- Job: a stand-off between a robot's base frame and its thin plastic covers. Six take a cover screw; two only back up a cover's front end.
- Datum: the screw's axis, horizontal and 160 mm above the floor.
- Frame side: the vertical side of a 40 mm square steel tube with a 2 mm wall, reaching from 3 mm below the axis to 37 mm above it. Its corners are rounded to 4 mm, so the flat runs from 1 mm to 33 mm above the axis.
- Cover side: the cover's inner face, parallel to the frame's and 72 mm from it. The cover is 3 mm thick and leans inward from about 22 mm above the axis.
- Screw: M5 × 12, from outside, through the cover.
- Load: a 300 N knock or lean at the cover end, from any side.
- Covers come off for service, so the thread is used often.
- Needed: 1,200 a year.

A 72 mm length of 10 × 25 mm flat bar in S235, set on edge, does the whole job: one saw cut and one tapped hole, with one piece for all eight places.

The screw isn't in the bar's middle. The frame's flat starts 1 mm above the axis, so I raise the bar 5.5 mm. It then spans 7 mm below to 18 mm above the screw and laps the flat by 17 mm for the weld; centred, it would lap 11.5. Its top stays under the cover's lean.

At the root, 300 N × 72 mm = 21.6 N m gives 21 MPa vertically and 52 MPa sideways in the full bar. Over the 17 mm that lie on the flat it is 45 and 76 MPa, still far below the 235 MPa at which S235 yields.

The M5 thread is 12 mm deep. The screw enters 9 mm, so it never bottoms, and steel stands repeated use. The bar's 10 mm leaves 2.5 mm beside the thread.

The model, in build123d:

```python
"""Skirt post. Reaches from the frame to a cover; the screw enters at z = 0, and +y is up."""

from build123d import *

UNDER = (Align.CENTER, Align.CENTER, Align.MAX)
PITCH = {3: 0.5, 4: 0.7, 5: 0.8, 6: 1, 8: 1.25, 10: 1.5}
WALL = 3  # vacuum-formed ABS
SKIRT_Y = 250
TUBE = 40
RAIL_Y = 155
RAIL_OUT = RAIL_Y + TUBE / 2
SKIRT_POST, SKIRT_POST_RISE = (10, 25), 5.5  # flat bar on edge; its middle lies that far above the screw


def tapped(d, depth):
    """A blind tapped hole at the current places."""
    Hole(d / 2, depth)
    Hole(round(d - PITCH[d], 1) / 2, depth + 3 * PITCH[d])


SKIRT_POST_L, SKIRT_THREAD = SKIRT_Y - WALL - RAIL_OUT, 12

with BuildPart() as post:
    with Locations((0, SKIRT_POST_RISE)):
        Box(*SKIRT_POST, SKIRT_POST_L, align=UNDER)
    tapped(5, SKIRT_THREAD)

result = post.part
```
